A robot's camera head stands on a hollow pedestal of 3 mm 5052 sheet, 152 mm wide and 162 long outside, and this part is its base, 200 a year. From the pedestal's centre on the deck, M6 screws rise 48 mm to each side, one pair 26 mm ahead and one 40 mm behind, and end 7 mm above the deck; a rubber cable collar, 56 mm across, stands 4 mm behind the centre. The deck is flat from 73 mm ahead of the centre to 78 mm behind it, where it ends. A hand may push the head with 150 N, 313 mm above the deck, outdoors in rain.

The push makes 47 N m. If the pedestal tips over the deck's rear end, which lies 3 mm inside its own rear edge, the front pair of screws, 104 mm away, must hold it with 226 N each. Six millimetres of tapped aluminium take that easily, and the screws can be driven from below without nuts inside a closed pedestal.

I laser-cut the plate from the walls' alloy, for welding. It is 158 x 162 mm, so it stands out 3 mm beyond each side wall and gives the weld a ledge. The walls stand on top of it.

The centre hole is 74 mm. With the collar 4 mm off centre, that still leaves 5 mm round it at the tightest place.

The part in CadQuery (millimetres):

```python
"""Pedestal foot."""

import cadquery as cq

PAN_Y = -192
PEDESTAL_X = 76
PEDESTAL_Y = 81
PEDESTAL_FOOT = 6

DECK_BOLTS = [(x, y) for x in (-48, 48) for y in (-152, -218)]

result = (
    cq.Workplane("XY")
    .rect(2 * (PEDESTAL_X + 3), 2 * PEDESTAL_Y)
    .extrude(PEDESTAL_FOOT)
    .edges("|Z")
    .fillet(3)
    .cut(cq.Workplane("XY").circle(74 / 2).extrude(PEDESTAL_FOOT))
    .cut(
        cq.Workplane("XY")
        .pushPoints([(x, y - PAN_Y) for x, y in DECK_BOLTS])
        .circle(6 / 2)
        .extrude(PEDESTAL_FOOT)
    )
)
```
